This cover gives a clothed android's upper arm its outer half and rounds off the shoulder. Measured from the shoulder's roll axis, a plate inside the arm has its outer face 20 mm from the arm's centre plane, with M3 threads 120 and 146 mm down. The sleeve leaves about 45 mm outward and 55 mm to front and back. The elbow's turning fork begins 227 mm down. A 2 mm cloth cuff covers the shoulder joint and must lie flush on the cover's upper edge. The hanging arm leans out by 6.5° and rises sideways by 60°. At every angle the cover must stay 25 mm from a fixed bearing housing, which reaches 21 mm above the axis and starts 33 mm inward of it. Left and right arms together need 120 a year.

As the arm rises, the top of the cover swings in toward the fixed housing. A slanted cut takes that corner off, along a line that climbs outward from just below the axis, about 55° from level while the arm hangs. At full height the nearest edge then stays 25 mm away, a finger's width.

The cover is a 2 mm shell printed in PA12. Along its upper edge the surface steps in by 2 mm, so the cloth lies flush, and the inside steps in with it to keep the wall whole. Two bosses of 10.8 mm reach in to the plate; their counterbores sink the M3 heads and leave 2 mm of nylon under them.

Front and back are alike, so the same part, turned half round, fits the other arm, and the workshop stocks one kind.

CAD program (FreeCAD, mm):

```python
"""Upper arm outer, as it hangs on the left arm. The origin lies on the roll axis, in the arm's middle; x points outward and z up, so the arm leans 6.5 degrees from z."""

import math
import FreeCAD as App
import Part
from FreeCAD import Vector

AXIS_Y = 20  # legs, shoulders and neck lie in this plane
SHOULDER_X, SHOULDER_Z, ARM_LEAN = 160, 1358, 6.5
SHELL_T = 2
CLOTH_T = 1.2
ARM = [(1130, 186, 33, -20, 60, 2.9), (1190, 181, 33, -22, 62, 2.9), (1235, 181, 33, -25, 65, 2.7), (1265, 177.5, 35.5, -28, 68, 2.6),
       (1300, 163, 48, -35, 75, 2.5), (1340, 150, 53, -36, 76, 2.4), (1374, 140, 54, -27, 67, 2.4), (1393, 136, 43, -12, 52, 2.3),
       (1403, 134, 24, 6, 34, 2.1), (1405, 133, 8, 15, 25, 2)]
GAITER_T = 2
ARM_LAP = [(-90, 90), (-90, -110), (16, -110), (16, -10), (60, 30), (60, 90)]  # what the cloth cuff covers, as (x, z) from the shoulder along the arm
BIG = (34, 16, 45, 40, 28.5)
LINK_T = 3
ARM_SHELL_SCREWS = (120, 146)
ARM_SHELL_TRIMS = [(-5, -12), (60, 62), (-5, 62)]  # the raised shell stays 25 from the shoulder block, a finger's gap after ISO 13854
X, Y = Vector(1, 0, 0), Vector(0, 1, 0)


def row_at(rows, z):
    """The row at height z, on curves that pass through the given rows and never overshoot them."""
    k = min(max(sum(r[0] <= z for r in rows) - 1, 0), len(rows) - 2)
    rate = lambda j, i: (rows[j + 1][i] - rows[j][i]) / (rows[j + 1][0] - rows[j][0])

    def slope(j, i):
        p, q = rate(max(j - 1, 0), i), rate(min(j, len(rows) - 2), i)
        return 2 * p * q / (p + q) if p * q > 0 else 0

    h = rows[k + 1][0] - rows[k][0]
    t = (z - rows[k][0]) / h
    return (z, *((1 + 2 * t) * (1 - t) ** 2 * rows[k][i] + t * t * (3 - 2 * t) * rows[k + 1][i] + h * t * (1 - t) * ((1 - t) * slope(k, i) - t * slope(k + 1, i)) for i in range(1, 6)))


def grown(rows, z, grow):
    """The row at z, moved out square to the surface by grow."""
    (_, x, half, front, back, n), below, above = row_at(rows, z), row_at(rows, z - 1.5), row_at(rows, z + 1.5)
    side, fore, aft = ((above[i] - below[i]) / 3 for i in (2, 3, 4))
    steep = max(side, -fore, aft, key=abs)
    rise = -grow * steep / math.hypot(1, steep)
    out = lambda s: s * rise + grow * math.hypot(1, s)
    return z + rise, x, half + out(side), front - out(-fore), back + out(aft), n


def section(row, around):
    """One closed outline, starting at the back."""
    z, x, half, front, back, n = row
    points = []
    for k in range(around):
        turn = 2 * math.pi * k / around
        s, c = math.sin(turn), math.cos(turn)
        norm = (abs(s) ** n + abs(c) ** n) ** (1 / n)
        points.append(Vector(x + half * s / norm, (front + back) / 2 + (back - front) / 2 * c / norm, z))
    curve = Part.BSplineCurve()
    curve.interpolate(Points=points, PeriodicFlag=True, Parameters=[float(k) for k in range(around + 1)])
    return Part.Wire([curve.toShape()])


def form(rows, grow=0.0, low=None, step=16, around=24):
    """A smooth upright solid through rows, grown or shrunk, from the height low up."""
    fine = []
    for k in range(round(2 * (rows[-1][0] - rows[0][0])) + 1):
        row = grown(rows, rows[0][0] + k / 2, grow)
        if row[2] > 1 and row[4] - row[3] > 1 and (not fine or row[0] > fine[-1][0] + 0.01):
            fine.append(row)
    low, high = fine[0][0] if low is None else low, fine[-1][0]
    fine = [row_at(fine, low), *(r for r in fine if low + 0.01 < r[0] < high - 0.01), row_at(fine, high)]
    run = [0]
    for a, b in zip(fine, fine[1:]):
        run.append(run[-1] + math.hypot(b[0] - a[0], max(abs(b[i] - a[i]) for i in (2, 3, 4))))
    count, sections = max(round(run[-1] / step), 4), []
    for i in range(count + 1):
        length = run[-1] * i / count
        k = min(sum(r <= length for r in run) - 1, len(fine) - 2)
        t = (length - run[k]) / (run[k + 1] - run[k])
        sections.append(section([u + (v - u) * t for u, v in zip(fine[k], fine[k + 1])], around))
    return Part.makeLoft(sections, True, False, False, 8)


SHOULDER = Vector(SHOULDER_X, AXIS_Y, SHOULDER_Z)
LEAN = App.Placement(SHOULDER, App.Rotation(Y, -ARM_LEAN)).toMatrix()
ARM_SHELL_SEATS = [Vector(BIG[0] / 2 + LINK_T, 0, -s) for s in ARM_SHELL_SCREWS]


def shell_bosses(seats, within, d):
    """Bosses that run from the seats out to a shell, and the counterbored holes in them; the floor under the screw is 2 thick."""
    bosses = [Part.makeCylinder(d + 2.4, 60, seat + X * 0.05, X).transformed(LEAN).common(within) for seat in seats]
    holes = []
    for seat in seats:
        hole = Part.makeCylinder(d / 2 + 0.3, 3, seat - X, X)
        head = Part.makeCylinder(d + 0.4, 68, seat + X * 2, X)
        holes.append(hole.fuse(head).transformed(LEAN))
    return bosses, holes


def arm_form(grow, low=None):
    return form(ARM, grow - CLOTH_T, low, step=18, around=24)


def through_y(outline, grow=0):
    """An outline in x and z along the arm, carried through the figure from front to back."""
    face = Part.Face(Part.makePolygon([Vector(x, -150, z) for x, z in outline + outline[:1]]))
    if grow:
        face = face.makeOffset2D(grow, 2)
    return face.extrude(Y * 300).transformed(LEAN)


bosses, holes = shell_bosses(ARM_SHELL_SEATS, arm_form(-0.8), 3)
rebate = through_y(ARM_LAP).cut(arm_form(-GAITER_T))
hollow = arm_form(-SHELL_T).cut(through_y(ARM_LAP, SHELL_T).cut(arm_form(-GAITER_T - SHELL_T)))
inner_half = Part.makeBox(90.15, 160, 320, Vector(-90, -80, -250)).transformed(LEAN)

shell = arm_form(0, ARM[0][0] + 8)
for room in (rebate, hollow, inner_half, through_y(ARM_SHELL_TRIMS)):
    shell = shell.cut(room)
for boss in bosses:
    shell = shell.fuse(boss)
for hole in holes:
    shell = shell.cut(hole)

result = shell.translated(SHOULDER * -1)
Part.show(result)
```
